- Right half of a ball launcher's fixed column, which leads 40 to 40.6 mm balls from the base up to a swinging head. The left half meets it at x = 0.
- Datum: swing axis, y forward, z from the table.
- Base front wall: y = −73 at z = 3, leaning back 1°. Windows ±24.3 wide, z 62.8 to 109, and ±9.2, z 11.8 to 25.2. The ball way enters centred at z = 87.5.
- Vertical screws: M6 at y = −91, in an 8 mm steel sleeve that ends under its nut at z = 15; M3 at (20.3, −85).
- Foot, 16 mm across and 3 mm high, glued under this half at (8.4, 4).
- Journal: 45.8 mm, flange 48.8 mm at z 144 to 146, 4 mm key to y = −25, thrust face z = 164.
- Steel arm, 2.5 mm, on the split, 3.2 mm holes at (y, z) = (−32.2, 155), (−34, 127).
- Left half's 2.4 mm holes: (26.7, 155), (24.5, 98), (16, 24), (−60, 24), (−46.5, 115), (−39.5, 148).
- Front cover 45 mm wide, z 78 to 161, M3 screw at z = 85. Jammed balls leave there.
- Carries 0.75 kg and 0.6 N m forward. 20,000 yearly.

The balls turn from level to upright inside this column. No core could be drawn from such a bend, so the column is split along the ball's path and each half is moulded in ABS, opening sideways. Only the upright hole for the M3 insert needs a slide, drawn upward. Outer walls are 2.3 mm.

Ribs 1.5 mm thick at their tips form the floor and the bends, on a 55 mm centre radius and 43.4 mm apart. A narrow side rail keeps the ball off the wall.

A tongue enters the upper window and brings the ball way to the base. A lug in the lower window traps the M6 nut, and a boss on the tongue takes an insert for the M3 screw. The front opening is 41.6 mm wide with the other half and 41.7 mm high, just enough for a ball.

One shelf holds the journal above its flange. The arm's two bosses are tied by ribs to the top and rear walls, because they take the head's pull. The screw bosses have 1 mm spigots that locate the left half. Window edges lean 3.5° for the mould's shut-offs.

The part in CadQuery (millimetres):

```python
"""Lower column right."""

import math
import cadquery as cq

CHANNEL = 43  # clear way for a 40+ ball
WAY_HALF = CHANNEL / 2 + 0.2
DRAFT = 1
RIB_DRAFT = 0.5
RIB = 1.5  # at its tip
COVE, TIGHT_COVE = 1.2, 0.9  # inside corners between walls
ROOT, FLANK = 0.6, 20  # radius at the root of a rib's flanks, and the length from which they have it
SHUT_OFF = 3.5  # lean of a window's edges, where the halves of a mould shut on each other
FOOT_H = 3
BIG_PILOT = 2.3
BIG_BOSS = 6.4
SMALL_PILOT = 1.7
SMALL_BOSS = 7
SCREW_WELL = 4.7  # counterbore for the small screws
BASE_FRONT = 118
BASE_WALL = 3
NOSE_TOP = 112
ROOF = NOSE_TOP - BASE_WALL
THUMB_X, THUMB_Y = 20.3, 106
BOTTOM_WALL = 3
TIE_Y, TIE_Z, TIE_TOP, TIE_HALF, TIE_SLEEVE = 100, 12, 25, 9, 8  # an M6 screw ties the column's foot to the base; a longer one takes the table bracket too
FLOOR = 66
COLUMN_Y = 191
COLUMN_HALF, COLUMN_FRONT, COLUMN_REAR, COLUMN_WALL = 27, 31, -42, 2.3
FOOT_CREASE, FOOT_HALF, FOOT_FRONT = 42, 17, 18
SEAM = 164
TUNNEL_Z, BEND_R = FLOOR + CHANNEL / 2, 55
TONGUE_HALF, TONGUE_END = 24.1, -95
COVER_SCREW_Z = 85
HATCH_HALF = 20.8
HATCH_Z = 102
HATCH_TOP = 143.7
JOURNAL_D = 45.8
JOURNAL_Z = 144
JOURNAL_LIP = 2
LOWER_SCREWS = [(26.7, 155, 0), (24.5, 98, 0), (16, 24, None), (-60, 24, None), (-46.5, 115, None), (-39.5, 148, 180)]
ARM_T = 2.5
ARM_SCREWS = [(-32.2, 155), (-34, 127)]
ARM_REAR = -38.5
ARM_FOOT = (-35.5, -26)


def polar(r, angle, centre=(0, 0)):
    return (centre[0] + r * math.cos(math.radians(angle)), centre[1] + r * math.sin(math.radians(angle)))


def slope(angle):
    return math.tan(math.radians(angle))


def turns(points, closed):
    """Each corner with its radius, and the directions in and out of it."""
    spots = [cq.Vector(p[0], p[1]) for p in points]
    for k, p in enumerate(points):
        into, out = spots[k] - spots[k - 1], spots[(k + 1) % len(spots)] - spots[k]
        if not closed:
            into, out = (out if k == 0 else into), (into if k == len(spots) - 1 else out)
        yield spots[k], p[2] if len(p) > 2 else 0, into.normalized(), out.normalized()


def shifted(points, by, closed=True, least=0.95):
    """The same corners with every side moved to its left: inward, for an outline that runs anticlockwise."""
    moved = []
    for spot, radius, into, out in turns(points, closed):
        spot = spot + cq.Vector(0, 0, 1).cross(into + out) * (by / (1 + into.dot(out)))
        radius = radius and radius - by * math.copysign(1, into.cross(out).z)
        moved.append((spot.x, spot.y, radius if radius > least else 0))
    return moved


def outline(points):
    """The sides through corners (x, y) or (x, y, radius): start, end, direction, and the centre and turn of an arc."""
    arcs, sides = [], []
    for spot, radius, into, out in turns(points, True):
        turn = math.atan2(into.cross(out).z, into.dot(out))
        reach = radius * math.tan(abs(turn) / 2)
        start = spot - into * reach
        centre = start + cq.Vector(0, 0, 1).cross(into) * math.copysign(radius, turn)
        arcs.append((start, spot + out * reach, into, centre, turn))
    for k, (start, end, into, centre, turn) in enumerate(arcs):
        if (start - arcs[k - 1][1]).Length > 1e-5:
            sides.append((arcs[k - 1][1], start, into, None, 0))
        if (end - start).Length > 1e-5:
            if sides and sides[-1][4] and (sides[-1][3] - centre).Length < 1e-5:
                # Two corners that make one round end
                first = sides.pop()
                start, into, turn = first[0], first[2], first[4] + turn
            sides.append((start, end, into, centre, turn))
    return sides


def block(x0, y0, x1, y1, radius=0):
    return [(x0, y0, radius), (x1, y0, radius), (x1, y1, radius), (x0, y1, radius)]


def strip(path, right, left):
    """A band that follows a path, between two distances to its left."""
    return shifted(path, right, False) + shifted(path, left, False)[::-1]


def slot(d, start, end):
    """A slot between two centres at the same height."""
    (x0, x1), y, r = sorted((start[0], end[0])), start[1], d / 2
    return [(x0 - r, y + r, r), (x0 - r, y - r, r), (x1 + r, y - r, r), (x1 + r, y + r, r)]


def level(z):
    return cq.Plane.named("XY", (0, 0, z))


def across(x):
    """Sketches on it are drawn in y and z."""
    return cq.Plane.named("YZ", (x, 0, 0))


def facing(y):
    """Sketches on it are drawn in x and z; a positive amount goes toward -y."""
    return cq.Plane.named("XZ", (0, y, 0))


def flat(sides, lift):
    """The face within an outline."""
    edges = []
    for start, end, into, _, turn in sides:
        if turn:
            edges.append(cq.Edge.makeTangentArc(start + lift, into, end + lift))
        else:
            edges.append(cq.Edge.makeLine(start + lift, end + lift))
    return cq.Face.makeFromWires(cq.Wire.assembleEdges(edges))


def drawn(plane, points, amount, angle=0):
    """The outline extruded from the plane with draft: it narrows on its way, or widens if the angle is negative."""
    up, foot = cq.Vector(0, 0, amount), outline(points)
    if angle:
        tip = outline(shifted(points, abs(amount) * slope(angle), least=0))
        faces = [flat(foot, cq.Vector(0, 0, 0)), flat(tip, up)]
        for (a, b, _, centre, turn), (c, d, *_) in zip(foot, tip):
            if turn:
                section = cq.Face.makeFromWires(cq.Wire.makePolygon([a, c + up, centre + up, centre], close=True))
                axis_end = centre + cq.Vector(0, 0, math.copysign(1, turn))
                wedge = cq.Solid.revolve(section, math.degrees(abs(turn)), centre, axis_end)
                faces += [f for f in wedge.Faces() if f.geomType() == "CONE"]
            else:
                faces.append(cq.Face.makeFromWires(cq.Wire.makePolygon([a, b, d + up, c + up], close=True)))
        solid = cq.Solid.makeSolid(cq.Shell.makeShell(faces))
    else:
        solid = cq.Solid.extrudeLinear(flat(foot, cq.Vector(0, 0, 0)), up)
    return cq.Workplane(obj=solid.moved(cq.Location(plane)))


def discs(plane, d, centres, amount, angle):
    """Round bodies with draft."""
    way = cq.Vector(0, 0, math.copysign(1, amount))
    disc = cq.Solid.makeCone(d / 2, d / 2 - abs(amount) * slope(angle), abs(amount), cq.Vector(0, 0, 0), way)
    return cq.Workplane(plane).pushPoints(centres).eachpoint(lambda place: disc.moved(place), True)


def corners(body, edges, inside):
    """Those of the edges at which the body's faces meet in a sharp inside corner, or in an outside one."""
    solid, sides, sharp = body.solids().val(), {}, []
    for face in body.faces().vals():
        for edge in face.Edges():
            sides.setdefault(edge.hashCode(), []).append(face)
    for edge in edges:
        middle, faces = edge.positionAt(0.5), sides[edge.hashCode()]
        if len(faces) == 2:
            a, b = [face.normalAt(middle).normalized() for face in faces]
            if math.degrees(a.getAngle(b)) > 25 and solid.isInside(middle + (a - b) * 0.02) == inside:
                sharp.append(edge)
    return sharp


def rib(body, feature, within, root=ROOT):
    """Adds a feature, trimmed to the body that it stands in. Its long flanks are rounded where they meet the part."""
    old = {edge.hashCode() for edge in body.edges().vals()}
    body = body.union(within.intersect(feature))
    new = [edge for edge in body.edges().vals() if edge.hashCode() not in old and edge.Length() > FLANK]
    return body.newObject(corners(body, new, inside=True)).fillet(root)


def half_body(profile, side, inset):
    """A drafted side view, trimmed to a front view."""
    front = shifted([(-10, side[0][1] - 10), (side[0][0], side[0][1] - 10), *side, (side[-1][0], side[-1][1] + 10), (-10, side[-1][1] + 10)], inset)
    return drawn(across(0), shifted(profile, inset), 38, DRAFT).intersect(drawn(facing(150), front, 300))


def coved(room):
    """The room in a half shell, with a cove where two walls meet."""
    edges = [edge for edge in room.edges().vals() if edge.positionAt(0.5).x > COVE]
    return room.newObject(corners(room, edges, inside=False)).fillet(COVE)


def window(y0, z0, y1, z1, half):
    """An opening across the split, between these corners. Its edges lean."""
    return drawn(across(0), block(y0, z0, y1, z1), half, SHUT_OFF)


def base_face(z):
    """Where the base's front wall stands at that height."""
    return BASE_FRONT - COLUMN_Y - (z - FOOT_H) * slope(DRAFT)


def lower_body(inset):
    ear = [(COLUMN_REAR, 158, 3), (COLUMN_REAR - 3, 153, 8), (COLUMN_REAR - 3, 143, 8), (COLUMN_REAR, 138, 3)]
    profile = [(base_face(FOOT_H), FOOT_H), (FOOT_FRONT, FOOT_H, 3), (COLUMN_FRONT, FOOT_CREASE, 3), (COLUMN_FRONT, SEAM, 1), (COLUMN_REAR, SEAM, 1), *ear, (COLUMN_REAR, NOSE_TOP, 22), (base_face(NOSE_TOP), NOSE_TOP)]
    return half_body(profile, [(FOOT_HALF - 1, FOOT_H - 4), (COLUMN_HALF, FOOT_CREASE), (COLUMN_HALF, SEAM + 4)], inset)


def tongue():
    """What enters the base's windows: the end of the ball way, and the lug for the tie screw."""
    lug = drawn(across(0), block(TIE_Y - COLUMN_Y - 7.4, TIE_Z, base_face(TIE_Z) + 1, TIE_TOP, 1), TIE_HALF, RIB_DRAFT)
    way_end = drawn(across(0), block(TONGUE_END - 1, FLOOR - 3, base_face(FLOOR) + 1, ROOF), TONGUE_HALF, RIB_DRAFT)
    return way_end.intersect(window(TONGUE_END, TIE_TOP, 0, SEAM, COLUMN_HALF)).union(lug)


def tongue_mouth():
    """The open top of the tongue, and the edge of the rear wall over it."""
    return window(TONGUE_END, TUNNEL_Z, base_face(FLOOR) + 5, ROOF + WAY_HALF * slope(SHUT_OFF), WAY_HALF)


def hatch():
    return window(0, HATCH_Z, COLUMN_FRONT + HATCH_HALF * slope(SHUT_OFF), HATCH_TOP, HATCH_HALF)


inside, half, thumb_y = lower_body(COLUMN_WALL / 2), WAY_HALF, THUMB_Y - COLUMN_Y
way = [(base_face(FLOOR) + 1.5, TUNNEL_Z), (0, TUNNEL_Z, BEND_R), (0, JOURNAL_Z - 0.5)]
nut_y = COLUMN_FRONT - COLUMN_WALL - 0.2

shell = lower_body(0).union(tongue()).cut(coved(lower_body(COLUMN_WALL)))

# The ball way: floor and outer bend, inner bend, side rail
shell = shell.cut(drawn(across(0), block(TONGUE_END - 1, FLOOR - 0.2, base_face(FLOOR) + 5, ROOF), half, RIB_DRAFT))
shell = shell.cut(tongue_mouth())
shell = rib(shell, drawn(across(0), strip(way, -half - RIB, -half), 38, -RIB_DRAFT), inside)
bend_r, bend_centre, spread = BEND_R - half, (-BEND_R, TUNNEL_Z + BEND_R), 38 * slope(RIB_DRAFT)
sector = [bend_centre, polar(2 * BEND_R, -62, bend_centre), polar(2 * BEND_R, 1.5, bend_centre)]
inner_bend = (
    cq.Workplane("XY", origin=(0, *bend_centre))
    .polyline([(0, RIB - bend_r), (0, -bend_r), (38, -bend_r - spread), (38, RIB - bend_r + spread)])
    .close()
    .revolve(360, (0, 0), (1, 0))
    .intersect(drawn(across(0), sector, 38, -RIB_DRAFT))
)
shell = rib(shell, inner_bend, inside)
shell = rib(shell, drawn(across(half), strip(way, -1, 1), 6, -DRAFT), inside)

# Seats of the journal, and slots for its key and the swing arm
seat_z = JOURNAL_Z + JOURNAL_LIP + 1.3
shell = rib(shell, drawn(across(0), block(COLUMN_REAR - 4, seat_z - 1, COLUMN_FRONT, seat_z + 1), 38, -RIB_DRAFT), inside)
shell = (
    shell.cut(cq.Workplane(level(JOURNAL_Z)).circle((JOURNAL_D + 0.1) / 2).extrude(6 + SEAM - JOURNAL_Z))
    .cut(drawn(level(JOURNAL_Z), block(-3, ARM_FOOT[1] - 1, 2.05, 0), 6))
    .cut(drawn(across(0), block(ARM_FOOT[0] - 0.15, JOURNAL_Z, ARM_FOOT[1], JOURNAL_Z + 6), ARM_T / 2 + 0.05))
    .cut(drawn(across(0), block(ARM_REAR - 0.1, SEAM - 3, ARM_FOOT[1] - 0.5, SEAM + 1), ARM_T / 2 + 0.05))
)

# Bosses that the swing arm is screwed to, tied to the top wall, the rear wall and the inner bend
(top_y, top_z), (_, foot_z) = ARM_SCREWS
arm_face = across(ARM_T / 2)
bosses = (
    drawn(arm_face, block(top_y - RIB / 2, top_z, top_y + RIB / 2, SEAM), 30, -RIB_DRAFT)
    .union(drawn(arm_face, block(COLUMN_REAR, foot_z - RIB / 2, ARM_FOOT[1] - 0.3, foot_z + RIB / 2), 30, -RIB_DRAFT))
    .union(discs(arm_face, BIG_BOSS, ARM_SCREWS, 30, -RIB_DRAFT))
)
shell = shell.union(inside.intersect(bosses))
shell = shell.cut(discs(arm_face, BIG_PILOT, ARM_SCREWS, 22, RIB_DRAFT))
lead_in = (
    cq.Workplane("XZ")
    .polyline([(0, 0), (BIG_PILOT / 2 + 0.3, 0), (BIG_PILOT / 2, 0.3), (BIG_PILOT / 2, 1), (0, 1)])
    .close()
    .revolve(360, (0, 0), (0, 1))
    .val()
)
shell = shell.cut(cq.Workplane(arm_face).pushPoints(ARM_SCREWS).eachpoint(lambda place: lead_in.moved(place), True))

# The hatch opens the ball way below the journal, so that a ball comes out; nut trap for its cover
shell = shell.cut(hatch())
shell = shell.cut(drawn(across(0), block(0, HATCH_Z + 2, nut_y - 2, JOURNAL_Z + 1), HATCH_HALF, RIB_DRAFT))
shell = rib(shell, drawn(across(0), block(nut_y - 4.1, COVER_SCREW_Z - 4.3, COLUMN_FRONT, COVER_SCREW_Z + 4.3), 38, -RIB_DRAFT), inside)
shell = (
    shell.cut(drawn(across(0), block(nut_y - 2.6, COVER_SCREW_Z - 2.8, nut_y, COVER_SCREW_Z + 2.8), 3.3))
    .cut(drawn(across(0), block(nut_y - 2.6, COVER_SCREW_Z - 1.8, nut_y, COVER_SCREW_Z + 1.8), COLUMN_HALF - COLUMN_WALL, RIB_DRAFT))
    .cut(cq.Workplane(facing(COLUMN_FRONT + 1)).center(0, COVER_SCREW_Z).circle(3.3 / 2).extrude(9))
)

# Trap for the tie screw's M6 nut
tie_y, low, high = TIE_Y - COLUMN_Y, TIE_Z + BOTTOM_WALL - 0.05, TIE_TOP - COLUMN_WALL
trap = [(tie_y - 5.1, low), (tie_y + 5.1, low), (tie_y + 5.1, high, COVE), (tie_y - 5.1, high, COVE)]
for room in (trap, block(tie_y + 7.4, low, base_face(TIE_Z) + 5, high, COVE)):
    shell = shell.cut(drawn(across(0), room, TIE_HALF - COLUMN_WALL, RIB_DRAFT).faces(">X").edges().fillet(TIGHT_COVE))
shell = shell.cut(cq.Workplane(level(TIE_Z - 1)).center(0, tie_y).circle((TIE_SLEEVE + 0.1) / 2).extrude(5))

# Boss with an insert for the thumb screw
thumb_boss = [(THUMB_X - 3.8, thumb_y - 3.8, 3), (TONGUE_HALF - 1, thumb_y - 4.2), (TONGUE_HALF - 1, thumb_y + 4.2), (THUMB_X - 3.8, thumb_y + 3.8, 3)]
shell = (
    shell.union(drawn(level(ROOF), thumb_boss, -7))
    .cut(drawn(across(0), block(thumb_y - 6, ROOF - 8, thumb_y + 6, ROOF - 6.8), half, RIB_DRAFT))
    .cut(cq.Workplane(level(ROOF)).center(THUMB_X, thumb_y).circle(4 / 2).extrude(-6))
)

# Bosses from the side wall to the split. They have pilot holes, and spigots that locate the other half
centres = [s[:2] for s in LOWER_SCREWS]
for y, z, side in LOWER_SCREWS:
    if side is None:
        boss = discs(across(0), SMALL_BOSS, [(y, z)], 38, -RIB_DRAFT)
    else:
        boss = drawn(across(0), slot(SMALL_BOSS, (y, z), polar(5, side, (y, z))), 38, -RIB_DRAFT)
    shell = rib(shell, boss, inside)
shell = (
    shell.cut(discs(across(8), SCREW_WELL - 0.5, centres, 40, -RIB_DRAFT))
    .union(discs(across(0), 4.1, centres, -1, 10))
    .cut(discs(across(-1), SMALL_PILOT + 0.05, centres, 10, RIB_DRAFT))
)

result = shell
```
